The hub joins a valve's stem to its pull handle and passes on 10 N m; 3,000 a year are wanted, for wet surroundings. With heights from the pipe axis, the stem ends in an 8.95 mm square from 40 to 53.5 mm with a dimple 4 mm wide and 1.5 mm deep in one flat at 46.5 mm, and the hub turns in a fixed sleeve of 25 mm bore whose floor is at 39.5 mm and whose top is at 71 mm. Across the stem axis at 62 mm slides a plunger with a 14.95 mm head, its nose pointing to the dimple's side, on a 10 mm rod that leaves opposite; a 14.6 mm spring pushes it outward with up to 39 N, and its tail, 4.5 mm past the axis on the rod's side when locked, must be stopped after a 4 mm pull.

The job is a bearing, a socket and a slide in one block, so it is turned from 304 bar, then bored, broached and tapped. At 24.93 mm it turns in the sleeve with 0.07 mm of clearance, greased because stainless on stainless galls.

The cross bore is 15 mm from the nose side and ends in a step 8.5 mm past the axis. That step seats the spring and stops the plunger's tail after exactly 4 mm. Beyond it a 10.1 mm hole guides the rod, so the side load on the handle is carried at two places, rod and plunger head, on opposite sides of the hub.

The 9 mm square socket is broached over a 9.2 mm pilot and breaks into the cross bore, which lets the chips out. A radial M5 hole at 46.5 mm takes a dog-point screw into the stem's dimple. The hub starts at 40 mm, 0.5 mm clear of the sleeve's floor.

The model, in CadQuery:

```python
"""Hub. Stem axis on Z, origin on the pipe axis; the plunger goes in from +X."""

import cadquery as cq

EDGE = 0.4  # edge break
SQUARE_FROM = 40
SLEEVE_BORE = 25
ROD_Z, SET_Z = 62, 46.5
HUB_D, HUB_TOP, HUB_CHAMFER = SLEEVE_BORE - 0.07, 71.5, 0.5
SOCKET, SOCKET_PILOT, SOCKET_END = 9, 9.2, 58
CROSS_BORE, CROSS_STEP, ROD_HOLE = 15, 8.5, 10.1
SET_D = 5


hub = (
    cq.Workplane("XY", origin=(0, 0, SQUARE_FROM))
    .circle(HUB_D / 2)
    .extrude(HUB_TOP - SQUARE_FROM)
    .faces(">Z")
    .chamfer(HUB_CHAMFER)
    .faces("<Z")
    .chamfer(EDGE)
)

# square socket
socket = (
    cq.Workplane("XY")
    .rect(SOCKET, SOCKET)
    .extrude(SOCKET_END)
    .union(cq.Workplane("XY").circle(SOCKET_PILOT / 2).extrude(SOCKET_END))
)
hub = hub.cut(socket)

hub = hub.copyWorkplane(cq.Workplane("YZ", origin=(HUB_D / 2, 0, ROD_Z))).cboreHole(
    ROD_HOLE, CROSS_BORE, HUB_D / 2 + CROSS_STEP
)

set_hole = cq.Workplane("YZ", origin=(0, 0, SET_Z)).circle(SET_D / 2).extrude(HUB_D)
hub = hub.cut(set_hole)

result = hub
```
